- Carries the left side of an animated dinosaur's lower jaw, and takes the push of the jaw's drive.
- Datum: the hinge axis. Forward is toward the chin.
- At the datum: a steel hub tube, 22 mm outside, joined for good.
- Drive: a rod end with an M6 screw, 60 mm above the axis and 4 mm behind it, on the arm's outer side. That side lies 44.8 mm from the head's middle plane. It pushes or pulls with up to 300 N.
- Front: a cross piece joins this arm to its partner 272 mm ahead of the axis.
- Room: the mouth's floor hangs down to 26 mm below the axis, from about 175 mm forward. The chin's outer surface is about 65 mm below the axis at the arm's front, and ends 364 mm ahead of the axis.
- Foam is glued to the arm.
- The jaw moves 25°, at 60°/s.
- Twenty are needed yearly.

Hinge, drive pin and chin all lie in one upright plane, so lever and arm can be one flat piece. I cut it by laser from 5 mm mild steel. A separate lever would need its own weld at the right angle to the arm.

From the hub the arm dips and then runs level, from 28 to 44 mm below the axis. That passes 2 mm under the mouth's floor and leaves foam beneath. Where it levels out, its upper and lower corners are rounded to 60 mm.

If the chin is blocked at its front, the peak torque of 300 N × 60 mm = 18 N·m becomes 49 N there. Where the level part begins, 240 mm back, that bends the 16 × 5 mm section with 11.9 N·m, or 56 MPa, even if this arm takes it all.

The hub's hole is 22.2 mm, for welding. The pin's hole is tapped M6, so the screw holds in the arm itself.

The model, in CadQuery:

```python
"""Left jaw arm, drawn lying flat: the hinge axis is z, x points back, y up, and z = 5 is the outer side."""

import math
import cadquery as cq

JAW_Z = 20                                # the jaw's axis in the head
PLAY = 0.2                                # what a cut hole has over the shaft welded into it
JAW_HUB = 22
JAW_MOTOR = (-120, 50)
JAW_CRANK_R = 13.5
JAW_LEVER_R = 60
JAW_ARM_T, JAW_ARM_LONG, JAW_ARM_Z = 5, 272, -36

# In the middle of the range crank and lever stand square to the rod; with the jaw shut, the lever is turned 12 degrees from there.
motor = (JAW_MOTOR[0], JAW_MOTOR[1] - JAW_Z)
span = math.hypot(*motor)
lever_at = math.atan2(motor[1], motor[0]) - math.acos((JAW_LEVER_R - JAW_CRANK_R) / span) - math.radians(12)
lever = (JAW_LEVER_R * math.cos(lever_at), JAW_LEVER_R * math.sin(lever_at))

top, low = JAW_ARM_Z + 8, JAW_ARM_Z - 8

# corners (x, y, radius)
corners = [
    (-JAW_ARM_LONG, top, 0),
    (-JAW_ARM_LONG, low, 0),
    (-60, low, 60),
    (20, -20, 18),
    (lever[0] + 12, lever[1] + 11, 10),
    (lever[0] - 12, lever[1] + 11, 10),
    (-22, 16, 10),
    (-110, top, 60),
]

arm = cq.Workplane("XY").polyline([(x, y) for x, y, _ in corners]).close().extrude(JAW_ARM_T)
for x, y, radius in corners:
    if radius:
        arm = arm.edges("|Z").edges(cq.selectors.NearestToPointSelector((x, y, JAW_ARM_T / 2))).fillet(radius)

result = (
    arm.faces(">Z").workplane(origin=(0, 0, 0))
    .hole(JAW_HUB + PLAY)
    .pushPoints([lever])
    .hole(6)
)
```
